For a hospital robot, 300 a year: the front cover of its round base, in sight and wiped with disinfectant daily.

- Datum: robot's centre on the floor; x right, y rearward, z up.
- Bumper ahead of it: radius 256, top at z = 56, moves back 12 mm.
- Rests on a deck of radius 192, top at z = 208; four M4 screws at (±147, -29) and (±147, 35).
- A lidar above looks out over it from z = 211 up. Its foot, 66 × 60 mm, stands on the deck at (0, -166).
- Neck behind the lidar: 276 × 262 mm outside, centred at y = 3; it stands over the cover's inner edge and hides it.
- Rear cover meets it at y = 45; four M4 screws fasten that one to lugs bonded inside this one.
- Two light bars, 18 mm high, 284 mm chord below and 272 above, at z = 183, 52° to each side of the front.
- Camera housing at the front: z = 169 to 207, 96 mm wide below, 122 above.
- Must come off forward with the lidar in place.

At 300 a year an injection mould this size doesn't pay, so I form the skirt from ABS sheet in a hollow tool, which gives the outer face its shape. Then it is routed and painted. The wall is 3 mm.

The bumper sets the radius: 256 less 12 mm of stroke leaves 244, and I take 242 at the lower edge, z = 57. The wall leans in 1.5° to leave the tool, up to a knee at z = 197, and rounds over to a flat roof at z = 211, just under the lidar's view.

The roofs of the two covers leave a 260 × 246 mm opening, whose edge lies 8 mm inside the neck's outline; this cover has the front 164.5 mm of it, open to the rear. A 68 mm wide notch for the lidar runs into it, so the skirt slides forward past the lidar; a closed hole would trap it. Four 4.5 mm holes take the deck's screws.

The light and camera openings are routed to their fittings' outlines. The rear edge stops at y = 44.5, half of a 1 mm seam.

The model, in FreeCAD:

```python
"""Front skirt."""

import FreeCAD as App
import Part
from FreeCAD import Vector
from math import radians, sin, tan

WALL = 3                                # all formed covers
SEAM = 1
DRAFT = 1.5                             # the lean of formed walls
SKIRT_Z, SKIRT_R, SKIRT_KNEE, SKIRT_TOP, SKIRT_TOP_R = 57, 242, 197, 211, 226
SKIRT_SEAM_Y = 45                       # the rear part comes off for service
LIGHT_Z, LIGHT_H, LIGHT_AT, LIGHT_L = 183, 18, 52, 284      # strips: height, azimuth of the middle, chord
SCOOP_Z0 = 169
SCOOP_Z1 = 207
SCOOP_W = 96
SCOOP_FLARE = 13
LIDAR_W, LIDAR_D, LIDAR_Y = 66, 60, -166
NECK_W, NECK_D, NECK_R, NECK_Y = 276, 262, 50, 3


def pairs(*points):
    """Each point and its mirror image across the robot's middle."""
    return [(side * x, *rest) for x, *rest in points for side in (1, -1)]


NECK_SCREWS = pairs((147, NECK_Y - 32), (147, NECK_Y + 32))


def lean(height, draft=DRAFT):
    """How far a formed wall draws in over a height."""
    return height * tan(radians(draft))


def facing(azimuth, r=0, z=0):
    """An upright plane that looks outward at an azimuth (0 is ahead, 90 is +x), r from the axis."""
    turn = App.Placement(Vector(0, 0, 0), App.Rotation(Vector(0, 0, 1), azimuth))
    return turn * App.Placement(Vector(0, -r, z), App.Rotation(Vector(1, 0, 0), 90))


def rounded_face(points, radii):
    """A flat polygon with a radius at each corner (0 leaves it sharp)."""
    ends, arcs = [], []
    for i, (p, r) in enumerate(zip(points, radii)):
        if r == 0:
            ends.append((p, p))
            arcs.append(None)
            continue
        a = (points[i - 1] - p).normalize()
        b = (points[(i + 1) % len(points)] - p).normalize()
        half = a.getAngle(b) / 2
        start, end = p + a * (r / tan(half)), p + b * (r / tan(half))
        middle = p + (a + b).normalize() * (r / sin(half) - r)
        ends.append((start, end))
        arcs.append(Part.Arc(start, middle, end).toShape())
    edges = []
    for i, arc in enumerate(arcs):
        if arc:
            edges.append(arc)
        edges.append(Part.LineSegment(ends[i][1], ends[(i + 1) % len(ends)][0]).toShape())
    return Part.Face(Part.Wire(edges))


def rounded_rectangle(x0, y0, width, depth, z, radius):
    points = [Vector(x0, y0, z), Vector(x0 + width, y0, z), Vector(x0 + width, y0 + depth, z), Vector(x0, y0 + depth, z)]
    return rounded_face(points, [radius] * 4)


def skirt_body(inset, z0):
    knee = SKIRT_R - lean(SKIRT_KNEE - SKIRT_Z)
    points = [
        Vector(0, 0, z0),
        Vector(0, SKIRT_R + lean(SKIRT_Z - z0) - inset, z0),
        Vector(0, knee - inset, SKIRT_KNEE - inset / 3),
        Vector(0, SKIRT_TOP_R - inset / 2, SKIRT_TOP - inset),
        Vector(0, 0, SKIRT_TOP - inset),
    ]
    side = rounded_face(points, [0, 0, 8 - inset, 8 - inset, 0])
    return side.revolve(Vector(0, 0, 0), Vector(0, 0, 1), 360)


def light_opening(azimuth):
    low, high = LIGHT_L / 2, LIGHT_L / 2 - LIGHT_H / tan(radians(72))
    points = [Vector(-low, -LIGHT_H / 2, 0), Vector(low, -LIGHT_H / 2, 0), Vector(high, LIGHT_H / 2, 0), Vector(-high, LIGHT_H / 2, 0)]
    opening = rounded_face(points, [4.5] * 4).extrude(Vector(0, 0, 80))
    return opening.transformed(facing(azimuth, 170, LIGHT_Z).toMatrix())


def scoop_opening():
    half = SCOOP_W / 2
    points = [Vector(-half, SCOOP_Z0, 0), Vector(half, SCOOP_Z0, 0), Vector(half + SCOOP_FLARE, SCOOP_Z1, 0), Vector(-half - SCOOP_FLARE, SCOOP_Z1, 0)]
    opening = rounded_face(points, [7] * 4).extrude(Vector(0, 0, 80))
    return opening.transformed(facing(0, 205).toMatrix())


def neck_opening():
    width, depth = NECK_W - 16, NECK_D - 16
    opening = rounded_rectangle(-width / 2, NECK_Y - depth / 2, width, depth, SKIRT_TOP - WALL - 1, NECK_R - 8)
    return opening.extrude(Vector(0, 0, 80))


def lidar_opening():
    """It runs into the neck's opening, so that the front skirt slides off past the lidar."""
    width = LIDAR_W + 2
    opening = rounded_rectangle(-width / 2, LIDAR_Y - LIDAR_D / 2 - 1, width, LIDAR_D + 28, SKIRT_TOP - WALL - 1, 5)
    return opening.extrude(Vector(0, 0, 80))


def front_skirt(*openings):
    """The front part of the skirt."""
    skirt = skirt_body(0, SKIRT_Z).cut(skirt_body(WALL, SKIRT_Z - 1))
    for opening in (neck_opening(), *openings):
        skirt = skirt.cut(opening)
    for x, y in NECK_SCREWS:
        skirt = skirt.cut(Part.makeCylinder(4.5 / 2, 2 * WALL, Vector(x, y, SKIRT_TOP - 2 * WALL)))
    rear = Part.makeBox(2 * SKIRT_R + 20, SKIRT_R, 200, Vector(-SKIRT_R - 10, SKIRT_SEAM_Y - SEAM / 2, SKIRT_Z - 10))
    return skirt.cut(rear).removeSplitter()


result = front_skirt(light_opening(LIGHT_AT), light_opening(-LIGHT_AT), scoop_opening(), lidar_opening())
Part.show(result)
```
